The gripper servo of a small robot arm is joined to the wrist's fork through two flat pieces. This is the one next to the fork.

Positions are from the gripper's axis; "down" is toward the servo's tail.
- Fork: M2 threads 8 mm up, ±16 mm aside, and 8 mm down, ±8 mm aside.
- Servo's rear flange: M2 screws 22.5 and 30.5 mm down, ±13.5 mm aside, passing through both pieces.
- The second piece is a 3 mm frame with an opening 21.2 mm wide. The upper fork screws pass through it; the lower two have their heads inside its opening.
- Servo sockets 12.5 to 18.1 mm down, 20.4 mm wide. Plugs come through from the fork's side.
- If the wrist is blocked at the gripper, 0.87 N m bends the two pieces together.

Indoor use, 1,000 a year.

Every feature goes straight through, so a flat piece of 3 mm ABS, laser-cut complete, gives the shape without a tool.

The plate is 46.5 mm long. It is 38 mm wide at the fork, to take in the outer screws, and 32 mm beside the servo's flanges. The lower two fork screws clamp this plate alone, so it is fixed before the frame and servo go on.

A window 20.4 mm wide, from 12.5 to 20 mm down, lets a plug reach the sockets, and ends 1.9 mm below them. It leaves an arm 5.8 mm wide on either side, and this is the weakest place. The plate takes about half of the 0.87 N m, and 460 N mm / 17.4 mm³ is about 26 MPa. ABS stands roughly 40 MPa. The window ends above the servo screws' holes because one that ran on to 23 mm would let a hole take 2.2 mm out of each arm: 460 N mm / 10.8 mm³ is about 43 MPa, and a wrist blocked at full torque might crack the plate.

A second opening, 10 × 25 mm, lies on the axis.

CAD program (build123d, mm):

```python
"""Adapter plate. The origin is on the gripper's axis; +X is up, -X is down toward the servo's tail, and Y is aside."""

from build123d import *

M2_HOLE = 2.2
GRID = 8  # hole pitch of the whole kit
FLANGE_W = 32
FLANGE_TO = 34
FLANGE_X = 13.5
FLANGE_YS = [-6.5 - k * GRID for k in range(4)]
SOCKET_Y = -15.3
SOCKET_W = 20.4
SOCKET_L = 5.6
BRACKET_W = 25
THIN_T = 3
LINK_W = BRACKET_W
LINK_L = 38
HOLLOW_W = 10
HOLLOW_R = 2
ADAPTER_TOP, ADAPTER_SHOULDER, ADAPTER_CORNER = 12.5, -13, 3
PLUG_WAY, PLUG_WAY_END = SOCKET_Y + SOCKET_L / 2, -20  # the way through bracket and plate to the gripper servo's sockets; ends above the servo screws' holes, which would weaken the arms beside it
ADAPTER_CORNERS = [(GRID, side * 2 * GRID) for side in (-1, 1)]
ADAPTER_INNER = [(-GRID, side * GRID) for side in (-1, 1)]
ADAPTER_SERVO = [(x, side * FLANGE_X) for x in FLANGE_YS[2:] for side in (-1, 1)]


def both_sides(right):
    """A closed outline from its right half."""
    return right + [(-x, y) for x, y in reversed(right)]


def plug_way():
    with BuildSketch() as window:
        with Locations((PLUG_WAY, 0)):
            RectangleRounded(PLUG_WAY - PLUG_WAY_END, SOCKET_W, 0.5, align=(Align.MAX, Align.CENTER))
    return window.sketch


def adapter_sketch():
    """The outline and screw holes that both adapter plates share."""
    wide, narrow = LINK_L / 2, FLANGE_W / 2
    side = [(wide - ADAPTER_CORNER, ADAPTER_TOP), (wide, ADAPTER_TOP - ADAPTER_CORNER), (wide, ADAPTER_SHOULDER), (narrow, ADAPTER_SHOULDER), (narrow, -FLANGE_TO)]
    with BuildSketch() as plate:
        Polygon(*[(x, y) for y, x in both_sides(side)], align=None)
        with Locations(*ADAPTER_CORNERS, *ADAPTER_SERVO):
            Circle(M2_HOLE / 2, mode=Mode.SUBTRACT)
    return plate.sketch


with BuildPart() as plate:
    with BuildSketch():
        add(adapter_sketch())
        with Locations(*ADAPTER_INNER):
            Circle(M2_HOLE / 2, mode=Mode.SUBTRACT)
        add(plug_way(), mode=Mode.SUBTRACT)
        RectangleRounded(HOLLOW_W, LINK_W, HOLLOW_R, mode=Mode.SUBTRACT)
    extrude(amount=THIN_T)

result = plate.part
```
